- Inside each of a cart's two box beams, something must keep the webs square and back up the deck plate between them.
- Webs: 152 mm apart inside. The deck closes the beam from above; take its underside as datum.
- Five stations per beam, at 0, ±400 and ±800 mm from the middle. The floor of the beam lies 257.5 mm down at the outer stations and 357.5 mm at the others.
- Fillet welds run along the corners between webs and deck.
- Worst load: a 100 x 100 mm foot with 24.5 kN, right above.
- One side is open to the welder until the second web goes on.
- 600 a year; one shape for all stations is wanted.

A plain plate across the beam does both jobs. It is laser cut from 8 mm S235, like most of the frame, and 152 mm wide to fit between the webs.

The shallowest station sets the height. At 240 mm the plate ends 17.5 mm above the floor there, so the same piece fits all five places and never has to match the beam's floor.

Its top edge lies against the deck. The two upper corners are cut off by 15 mm to pass the long fillet welds, which leaves 122 mm of edge, wider than the foot. Bearing stress is 24,500 / (100 x 8) = 31 MPa. From there the load goes down into the webs through 225 mm of upright edge on each side.

CAD program (build123d, mm):

```python
"""Diaphragm."""

from build123d import *

PLATE = 8  # deck and frame
BEAM_INSIDE = 152  # between the webs
SNIPE = 15  # corners cut off ribs to pass the fillet welds
DIAPHRAGM_H = 240


def plate(points, thick, rounds=()):
    """A flat plate on z = 0 through points (x, y); rounds: (number of a corner, its radius)."""
    with BuildPart() as part:
        with BuildSketch() as outline:
            Polygon(*points, align=None)
            for k, radius in rounds:
                fillet(outline.vertices().sort_by_distance((*points[k], 0))[0], radius)
        extrude(amount=thick, dir=(0, 0, 1))
    return part.part


def mirrored(half):
    """An outline that is symmetric about x = 0, from the points of its right half."""
    return [*half, *[(-x, y) for x, y in reversed(half)]]


side = BEAM_INSIDE / 2
with BuildPart() as diaphragm:
    add(plate(mirrored([(side, -DIAPHRAGM_H), (side, -SNIPE), (side - SNIPE, 0)]), PLATE))

result = diaphragm.part
```
